The neck under a delivery robot's tilting screen closes in two halves, and this rear half, measured from the tilt axis, covers the back of a 52 mm barrel that reaches 68.5 mm left and 96 mm right, then follows the front half's edge from 26 mm below the axis to a point 64.5 mm forward and 79 mm below, and drops to a ledge 101 mm below. A 45 mm wide knuckle turns on the centre line; a collar with a 39.8 mm neck and a 2.8 mm groove sits in its right end; a loudspeaker grille of 106 × 58 mm lies behind the slope. Bosses for 2.9 mm screws wait 52 mm left and 76 mm right, 16 mm above the axis, and steel tabs with screw holes stand 53 mm to either side, 87 mm below and 67 mm forward. It bears hands and spills, not the screen; 300 a year.

A visible piece with a half barrel, screw seats and a window calls for injection moulding. I use ABS with 2.5 mm walls.

The piece ends at the seam, so the slope is a plain wall and the neck's sides belong to the other half. Everything then opens fore and aft, with 0.6° of draft on the faces that meet visible gaps.

The gap for the knuckle is 47.5 mm wide at the seam, which leaves 1.2 mm on each side. The right end wall carries half of a 40 mm hole and drops into the collar's groove as the halves close.

The upper screws sit in 6.2 mm cups, so their heads lie below the surface. At the bottom, two pads stand 2.5 mm off the wall and meet the steel tabs, so tightening does not bend the wall. The window is 96 mm wide and 46 mm along the slope, and leaves a margin of 4 to 7 mm round the grille for bonding.

The part in CadQuery (millimetres):

```python
"""Neck rear. The origin is on the floor under the robot's middle: x points right, y forward, z up. The tilt axis runs along x at y = 98, z = 1153."""

import math
import cadquery as cq

LEDGE_Z = 1052
WALL, DRAFT = 2.5, 1  # of the mouldings
FINE_DRAFT = 0.6  # on walls that face a visible gap
INSIDE_R = WALL / 2  # where the walls of a moulding meet
TOP_Z = 1019
TILT_Y, TILT_Z = 98, 1153
BARREL_D, BARREL_END, KNUCKLE_W, KNUCKLE_GAP = 52, 96, 45, 1.2
NECK_W, NECK_REAR, NECK_KNEE = 137, 160, 1074
BARREL_SCREWS, BARREL_SCREW_UP, NECK_SCREW_X, NECK_SCREW_Z = (-52, 76), 16, 53, 1066
PANEL = (96, 46)
STOP_HOLE = 40
SIDES = (1, -1)
Y = cq.Vector(0, 1, 0)


def tan(degrees):
    return math.tan(math.radians(degrees))


def cone(d, high, at, along, draft=DRAFT):
    """A boss or core pin that narrows as it rises."""
    return cq.Workplane(obj=cq.Solid.makeCone(d / 2, d / 2 - high * tan(draft), high, cq.Vector(*at), along))


def rounded(w, h, r):
    return cq.Sketch().rect(w, h).vertices().fillet(r).reset()


NECK_SEAM = [(TILT_Y, TILT_Z - BARREL_D / 2), (NECK_REAR + WALL, NECK_KNEE)]  # the inner face of the rear half
NECK_RUN = (cq.Vector(0, *NECK_SEAM[0]) - cq.Vector(0, *NECK_SEAM[1])).normalized()
NOTCH = KNUCKLE_W / 2 + KNUCKLE_GAP


def neck_plan(left, right):
    """Seen from above the neck is widest at its seam, for draft."""
    lean = 120 * tan(FINE_DRAFT)
    return (
        cq.Workplane("XY", origin=(0, 0, TOP_Z))
        .polyline([(left, TILT_Y), (left + lean, TILT_Y - 120), (right - lean, TILT_Y - 120), (right, TILT_Y), (right - lean, TILT_Y + 120), (left + lean, TILT_Y + 120)])
        .close()
        .extrude(200)
    )


def neck_barrel(less=0):
    """The half of the barrel behind the seam, or a level less inside it."""
    r = BARREL_D / 2 - less
    left, right = less - NECK_W / 2, BARREL_END - less
    lean = 120 * tan(FINE_DRAFT)
    plan = (
        cq.Workplane("XY", origin=(0, 0, TOP_Z))
        .polyline([(left - lean, TILT_Y + 120), (left + lean, TILT_Y - 120), (right - lean, TILT_Y - 120), (right + lean, TILT_Y + 120)])
        .close()
        .extrude(200)
    )
    barrel = (
        cq.Workplane("YZ", origin=(-1.5 * BARREL_END, TILT_Y, TILT_Z))
        .moveTo(0, r)
        .threePointArc((-r, 0), (0, -r))
        .close()
        .extrude(3 * BARREL_END)
        .intersect(plan)
    )
    if less == WALL:
        barrel = barrel.edges("not %LINE").fillet(INSIDE_R)
    return barrel


def neck_knee():
    """What rounds the inside of the knee, between the side walls."""
    r = 2 * WALL
    bend = math.acos(NECK_RUN.z)
    y, z = NECK_SEAM[1][0] - r, NECK_SEAM[1][1] - r * math.tan(bend / 2)

    def around(radius, angle):
        return (y + radius * math.cos(angle), z + radius * math.sin(angle))

    return (
        cq.Workplane("YZ", origin=(-NECK_W, 0, 0))
        .moveTo(*around(r, 0))
        .threePointArc(around(r, bend / 2), around(r, bend))
        .lineTo(*around(3 * r, bend / 2))
        .close()
        .extrude(2 * NECK_W)
        .intersect(neck_plan(WALL - NECK_W / 2, NECK_W / 2 - WALL))
    )


def neck_wall():
    """The sloping wall below the barrel, as far as the seam."""
    rear = WALL / NECK_RUN.z
    (y0, z0), (y1, z1) = NECK_SEAM
    knee = z1 - (rear - WALL) * NECK_RUN.z / -NECK_RUN.y
    return (
        cq.Workplane("YZ", origin=(-NECK_W, 0, 0))
        .polyline([(y0 - rear, z0), (NECK_REAR, knee), (NECK_REAR, LEDGE_Z), (y1, LEDGE_Z), (y1, z1), (y0, z0), (TILT_Y, TILT_Z)])
        .close()
        .extrude(2 * NECK_W)
        .edges(cq.selectors.NearestToPointSelector((0, NECK_REAR, knee)))
        .fillet(WALL)
        .intersect(neck_plan(-NECK_W / 2, NECK_W / 2))
        .cut(neck_knee())
    )


def stop_hole():
    """Through the barrel's end wall."""
    return cq.Workplane("YZ", origin=(BARREL_END, TILT_Y, TILT_Z)).circle(STOP_HOLE / 2).extrude(WALL + 1, both=True)


REAR_NOTCH_Z = TILT_Z - BARREL_D / 2 - 1.5
CHEEK_REAR = NECK_REAR + 2 * WALL


def knuckle_notch():
    """The gap in the barrel, which widens away from the seam."""
    wider = 2 * 60 * tan(FINE_DRAFT)
    return (
        cq.Workplane("XZ", origin=(0, TILT_Y + 4, REAR_NOTCH_Z + 40))
        .rect(2 * NOTCH, 80)
        .workplane(offset=60)
        .rect(2 * NOTCH + wider, 80 + wider)
        .loft(ruled=True)
    )


def neck_window():
    middle = (NECK_SEAM[0][1] + NECK_SEAM[1][1]) / 2 + WALL * NECK_RUN.y + 1
    w, h = PANEL[0], PANEL[1] * NECK_RUN.z
    grow = 65 * tan(FINE_DRAFT)
    return (
        cq.Workplane("XZ", origin=(0, NECK_REAR, middle))
        .placeSketch(
            rounded(w, h, 4),
            rounded(w + 2 * grow, h + 2 * grow, 4 + grow).moved(cq.Location((0, 0, 65))),
        )
        .loft(ruled=True)
    )


cups = [(x, TILT_Y, TILT_Z + BARREL_SCREW_UP) for x in BARREL_SCREWS]
pads = [(s * NECK_SCREW_X, NECK_REAR + 1, NECK_SCREW_Z) for s in SIDES]

half = (
    neck_barrel()
    .union(neck_wall())
    .cut(neck_barrel(WALL))
    .cut(stop_hole())
    .cut(knuckle_notch())
)
for at in cups:
    half = half.union(cone(9.6, 26, at, -Y, -FINE_DRAFT).intersect(neck_barrel(WALL / 2)))
for at in pads:
    half = half.union(cone(7, CHEEK_REAR - NECK_REAR - 1, at, Y))
for x, y, z in cups:
    half = half.cut(cone(6.2, 30, (x, y - WALL, z), -Y, -FINE_DRAFT))
for at in cups + pads:
    half = half.cut(cq.Workplane("XZ", origin=at).circle(1.6).extrude(5, both=True))
half = half.cut(neck_window())

result = half
```
